- The root of a catapult's two-part arm. A fixed stop trips its tail, and an outer slat pegged underneath carries the cup.
- Datum: the pivot axis; distances are along the arm.
- Pivot block: 11 mm wide along the arm. It has a seat 14.1 mm wide and 1 mm deep for the slat, with raised wood on both sides.
- The stop touches the tail up to about 20 mm behind the axis.
- Outer slat: 16 mm wide, held by a 5 mm peg that must fit at 28, 48, 68 or 88 mm ahead. A band binds both slats at 128 mm.
- Room for thickness: 3 mm.
- Worst load, with the cup held 247 mm ahead: 1.0 N m at the pivot.
- Indoors. Number needed: 5,000 a year.

With only 3 mm of thickness, bending picks the material. The slat is 16 mm wide. At the first peg hole 10.9 mm of that is left, and about 0.9 N m acts there. The stress is about 55 MPa. Solid beech takes about 110 MPa along the grain, so the slat is routed from beech with the grain along it.

Over the pivot, a notch on each side narrows it to 14 mm. It drops into the block's seat, which fixes the arm's direction before the glue sets. Drilled reliefs let the corners seat fully and leave a neck of 13 mm, at about 50 MPa. They also take the whole of the notch's 1 mm shoulders, so that its drawn length of 11.2 mm becomes 11.9 mm at the edges. On the 11 mm block this fixes the tail's length to within 0.5 mm either way, which is close enough for a tail that reaches 14 mm past the stop.

The tail is 34 mm long and so reaches well past the stop. The front ends at 134 mm, just beyond the band. The four peg holes are 5.1 mm, a snug fit.

The part in build123d (millimetres):

```python
"""Inner slat. Ahead is -Y; the pivot axis runs along X at y = 0, 5 mm below the underside, which is at z = 0."""

from math import dist
from build123d import *

PLY = 3  # calibrated sheet, sanded to 2.9 to 3.1
SLOT = 3.2
SNUG_HOLE = 5.1  # a dowel is located or glued
LEAD_IN = 0.3  # on dowel ends and the mouths of their holes
MOUTH_R = 0.8  # leads slots and tabs in
INSIDE_R = 1.2  # left by the cutter
RELIEF_D, RELIEF_IN = 2, 0.5  # drilled in the corners of slots and tabs
BAR = 11  # square beech bar
SLAT_WIDE, TAIL, INNER_END = 16, 34, 134
ARM_HOLES = (28, 48, 68, 88)  # the peg sets the reach
SLAT_WAIST = 14


def outline(*runs):
    """A face through runs of points: two make a line, more a spline, and lines join the runs."""
    with BuildSketch() as sketch:
        with BuildLine():
            for run, following in zip(runs, runs[1:] + runs[:1]):
                if len(run) > 1:
                    (Spline if len(run) > 2 else Line)(*run)
                if dist(run[-1], following[0]) > 1e-6:
                    Line(run[-1], following[0])
        make_face()
    return facing_up(sketch.face())


def facing_up(face):
    return face if face.normal_at().Z > 0 else -face


def between(x0, x1, y0, y1):
    return outline([(x0, y0), (x1, y0)], [(x1, y1), (x0, y1)])


def eased(span):
    """A mortise's ends for a tab."""
    return (span[0] - (SLOT - PLY) / 2, span[1] + (SLOT - PLY) / 2)


def holes(d, *places):
    with BuildSketch() as sketch:
        with Locations(*places):
            Circle(d / 2)
    return sketch.sketch


def routed(profile):
    """The profile as the router leaves it: square inside corners relieved, the others rounded, and slots and tabs led in."""
    face = profile.faces()[0]
    square, other, walls, outer = [], [], [], []
    for vertex in face.vertices():
        at = Vector(vertex)
        edges = [e for e in face.edges() if min((e @ 0 - at).length, (e @ 1 - at).length) < 1e-5]
        if len(edges) != 2:
            continue
        a, b = [e % 0 if (e @ 0 - at).length < 1e-5 else -(e % 1) for e in edges]
        if a.dot(b) <= -0.99:
            continue
        if face.is_inside(at + (a + b) * 0.1):
            if min(e.length for e in edges) > 3 * MOUTH_R:
                outer.append((at, edges))
        elif abs(a.dot(b)) < 1e-4 and all(e.geom_type == GeomType.LINE for e in edges):
            square.append(at + (a + b) * RELIEF_IN)
            walls += edges
        else:
            other.append(at)
    mouths = [at for at, edges in outer if any(e in walls for e in edges)]
    for radius, corners in ((INSIDE_R, other), (MOUTH_R, mouths)):
        if corners:
            face = face.fillet_2d(radius, [face.vertices().sort_by_distance(at)[0] for at in corners])
    with BuildSketch() as sketch:
        add(face)
        if square:
            add(holes(RELIEF_D, *square), mode=Mode.SUBTRACT)
    return sketch.sketch


def bore_mouths(face):
    """The edges of the round holes in a face."""
    return [wire.edge() for wire in face.inner_wires() if len(wire.edges()) == 1]


def top_mouths(builder):
    return bore_mouths(builder.faces().sort_by(Axis.Z)[-1])


CUT = Mode.SUBTRACT


def slat(start, end, pegs):
    with BuildSketch() as strip:
        add(between(-SLAT_WIDE / 2, SLAT_WIDE / 2, -end, -start))
        add(holes(SNUG_HOLE, *[(0, -at) for at in pegs]), mode=CUT)
    return strip.sketch


with BuildPart() as strip:
    with BuildSketch(mode=Mode.PRIVATE) as profile:
        add(slat(-TAIL, INNER_END, ARM_HOLES))
        for way in (1, -1):
            add(between(way * SLAT_WAIST / 2, way * SLAT_WIDE, *eased((-BAR / 2, BAR / 2))), mode=CUT)
    extrude(routed(profile.sketch), PLY)
    chamfer(top_mouths(strip), LEAD_IN)

result = strip.part
```
